- The base of an outdoor robot's camera head, which turns on a vertical spindle.
- Datum: the spindle's top face and axis; y points forward.
- Spindle: flange 45, spigot 21.96 x 3, M4 threads at (±17, 0) and (±8.5, -14.7), and a 4 mm dowel at (0, 17), standing 8 high. Cables rise through its middle.
- Above: a carrier on four M4 screws at x = ±38.5, y = -34 and -16. From y = 9 forward, a motor's screw heads hang down to 15.
- The hood's opening is 96 mm square with corners of 11; a soft seal fills the gap round the base. Its tabs have M3 screws at x = ±22, height 5, front and rear.
- A fixed top lies 7 mm below the datum.
- Load: 5 kg head; 8 N m turning at most. After removal the head must return to its old aim.
- 80 a year; rain from the side.

Everything in the head stands on this piece, and it needs threads from above and from the side. A plate of 6061, 12 mm thick, gives depth for both: 8 mm of M4 thread for the carrier, and M3 threads in the edge for the hood. It also stays 3 mm under the motor's screws.

The outline is 94 mm square with corners of radius 10, which leaves 1 mm round it for the seal. A 22 mm bore fits the spigot with 0.04 of play and lets the cables up.

Only the spigot should centre the head. So the dowel gets a slot, 5 long toward the axis and 4.04 wide, that sets the angle and nothing else. Four M4 screws hold the plate down, with their heads in counterbores. At 8 N m each takes 8 / (4 x 0.017) = 118 N. None lies under the motor, so the head comes off whole.

It is milled and painted, with the bore, the slot, the threads, the counterbores and the seat on the spindle's flange masked. A coat of 0.06 mm would take 0.12 from bore and slot, which have only 0.04 of play.

CAD program (FreeCAD, mm):

```python
"""Head floor. z = 0 is the head's tilt axis, 102 above the spindle's top face, on which the plate's underside (z = -102) rests."""

import math
import FreeCAD as App
import Part
from FreeCAD import Vector

PITCH = {3: 0.5, 4: 0.7, 5: 0.8, 6: 1, 14: 1}
CLEAR = {3: 3.4, 4: 4.5, 5: 5.5, 6: 6.6}
FIT = 0.04  # play of a pilot
LEAD_IN = 0.5
WAYS = {"+X": (1, 0, 0), "-X": (-1, 0, 0), "+Y": (0, 1, 0), "-Y": (0, -1, 0), "+Z": (0, 0, 1), "-Z": (0, 0, -1)}
SIDES = (-1, 1)


def sin(degrees):
    return math.sin(math.radians(degrees))


def cos(degrees):
    return math.cos(math.radians(degrees))


def tan(degrees):
    return math.tan(math.radians(degrees))


def ring_of(pcd, count, start=0):
    return [(pcd / 2 * cos(start + 360 * k / count), pcd / 2 * sin(start + 360 * k / count)) for k in range(count)]


def grid(dx, dy, x=0, y=0):
    return [(x + i * dx / 2, y + j * dy / 2) for i in SIDES for j in SIDES]


def spots(way, level, at):
    """Places on a face."""
    k = "XYZ".index(way[1])
    return [Vector(*p[:k], level, *p[k:]) for p in at]


def bore(d, way, level, at, depth):
    """Cylinders going down from a face."""
    down = Vector(*WAYS[way]) * -1
    return [Part.makeCylinder(d / 2, depth, p, down) for p in spots(way, level, at)]


def passing(m, way, level, at, depth):
    return bore(CLEAR[m], way, level, at, depth)


def tapped(m, way, level, at, depth):
    """Blind tapped holes, with the drill's point."""
    d = m - PITCH[m]
    drilled = depth + 3 * PITCH[m]
    down = Vector(*WAYS[way]) * -1
    points = [Part.makeCone(d / 2, 0, d / 2 / tan(59), p + down * drilled, down) for p in spots(way, level, at)]
    return bore(d, way, level, at, drilled) + bore(m, way, level, at, depth) + points


def slot(length, width, x, y, z):
    """The face of a slot along y, length overall."""
    r, s = width / 2, (length - width) / 2
    a, b = Vector(x + r, y - s, z), Vector(x + r, y + s, z)
    c, d = Vector(x - r, y + s, z), Vector(x - r, y - s, z)
    return Part.Face(Part.Wire([
        Part.LineSegment(a, b).toShape(),
        Part.Arc(b, Vector(x, y + length / 2, z), c).toShape(),
        Part.LineSegment(c, d).toShape(),
        Part.Arc(d, Vector(x, y - length / 2, z), a).toShape(),
    ]))


FLOOR_HALF = 47
FLOOR_Z = -102
FLOOR_TOP = -90
SPINDLE_PILOT = 22
SPINDLE_PCD = 34
DOWEL_D = 4
DOWEL_AT = [(0, SPINDLE_PCD / 2)]
SPINDLE_SCREWS = [p for p in ring_of(SPINDLE_PCD, 6) if p[1] < 1]  # none under the tilt motor, so that the head lifts off whole
STAND_FEET = grid(77, 18, 0, -25)
HOOD_SCREWS = [(x, -97) for x in (-22, 22)]
DOWEL_SLOT = (DOWEL_D + 1, DOWEL_D + FIT)  # along the radius and across it: the pilot centres the head and the dowel only clocks it
FLOOR_HOLES = [passing(4, "+Z", FLOOR_TOP, SPINDLE_SCREWS, FLOOR_TOP - FLOOR_Z), bore(8, "+Z", FLOOR_TOP, SPINDLE_SCREWS, 5), tapped(4, "+Z", FLOOR_TOP, STAND_FEET, 8),
               tapped(3, "+Y", FLOOR_HALF, HOOD_SCREWS, 7), tapped(3, "-Y", -FLOOR_HALF, HOOD_SCREWS, 7)]

thickness = FLOOR_TOP - FLOOR_Z
floor = Part.makeBox(2 * FLOOR_HALF, 2 * FLOOR_HALF, thickness, Vector(-FLOOR_HALF, -FLOOR_HALF, FLOOR_Z))
floor = floor.makeFillet(10, [e for e in floor.Edges if abs(e.CenterOfMass.z - (FLOOR_Z + FLOOR_TOP) / 2) < 0.01])
floor = floor.cut(Part.makeCylinder(SPINDLE_PILOT / 2, thickness, Vector(0, 0, FLOOR_Z)))
floor = floor.makeChamfer(LEAD_IN, [e for e in floor.Edges if abs(e.CenterOfMass.z - FLOOR_Z) < 0.01])
for holes in FLOOR_HOLES:
    for hole in holes:
        floor = floor.cut(hole)
for x, y in DOWEL_AT:
    floor = floor.cut(slot(*DOWEL_SLOT, x, y, FLOOR_Z).extrude(Vector(0, 0, thickness)))

result = floor.removeSplitter()
Part.show(result)
```
